- Holds a bought shock absorber at one end of a granite beam. The absorber catches a 150 kg carriage that overruns its stroke at 0.5 m/s.
- Datum: the beam's flat top, midway between two M8 threaded bushes. They stand 66 mm apart, square to the travel.
- Absorber: body threaded M16 x 1.5, 12 mm stroke. Its axis runs along the travel, 50 mm above the datum. The body's nose stands 69 mm from the bushes toward the carriage.
- A lock nut, 24 mm across flats and 8 mm thick, secures it from behind.
- One absorber takes the whole blow: 0.5 x 150 x 0.5² / 0.012 = 1.56 kN, pushing away from the carriage.
- The beam's top is free for 60 mm behind the bushes.
- Clean room at 20 °C; 24 a year.

The block must hold an absorber 50 mm above the stone against 1.56 kN, with only two bushes to hold it down. At 24 a year I mill it from 6061-T6 and anodise it.

The blow tips the block over its rear edge, so the sole runs 42 mm behind the screws. They then pull with 1.56 x 50 / 42 = 1.86 kN, or 0.93 kN each. A shorter heel would raise that.

The absorber screws into an upright ear, 44 mm wide and 20 mm thick, which gives 20 mm of thread. At its root the ear bends with 1,560 x 18 / 2,930 = 10 MPa, which is low for this alloy.

The sole is 84 mm wide, so the M8 heads stand beside the ear with 4.5 mm to spare. It is 32 mm high, and the lock nut's corners turn 4 mm above it.

The model, in CadQuery:

```python
"""Beam buffer block.

The origin lies on the beam's top, 12 mm behind the datum between the bushes; +X points away from the carriage.
"""

import cadquery as cq

CLEARANCE = {3: 3.4, 4: 4.5, 5: 5.5, 6: 6.6, 8: 9, 10: 11, 12: 13.5, 16: 17.5}
BUFFER_W, BUFFER_H, BUFFER_EAR_W, BUFFER_Z = 84, 32, 44, 50
BEAM_ABSORBER = {"m": 16, "ear": (-24, -4)}
BEAM_BUFFER_HEEL, BEAM_BUFFER_SCREWS = 30, [(-12, -33), (-12, 33)]

half, (front, back) = BUFFER_EAR_W / 2, BEAM_ABSORBER["ear"]

# Sole, with clearance holes for its two M8 screws
block = (
    cq.Workplane("XY", origin=(front, 0, 0))
    .box(BEAM_BUFFER_HEEL - front, BUFFER_W, BUFFER_H, centered=(False, True, False))
    .faces(">Z")
    .workplane(origin=(0, 0, 0))
    .pushPoints(BEAM_BUFFER_SCREWS)
    .hole(CLEARANCE[8])
)

buffer_ear = (
    cq.Workplane("YZ", origin=(front, 0, 0))
    .polyline([
        (-half, BUFFER_H),
        (half, BUFFER_H),
        (half, BUFFER_Z),
        (10, BUFFER_Z + 17),
        (-10, BUFFER_Z + 17),
        (-half, BUFFER_Z),
    ])
    .close()
    .moveTo(0, BUFFER_Z)
    .circle(BEAM_ABSORBER["m"] / 2)
    .extrude(back - front)
)

result = block.union(buffer_ear)
```
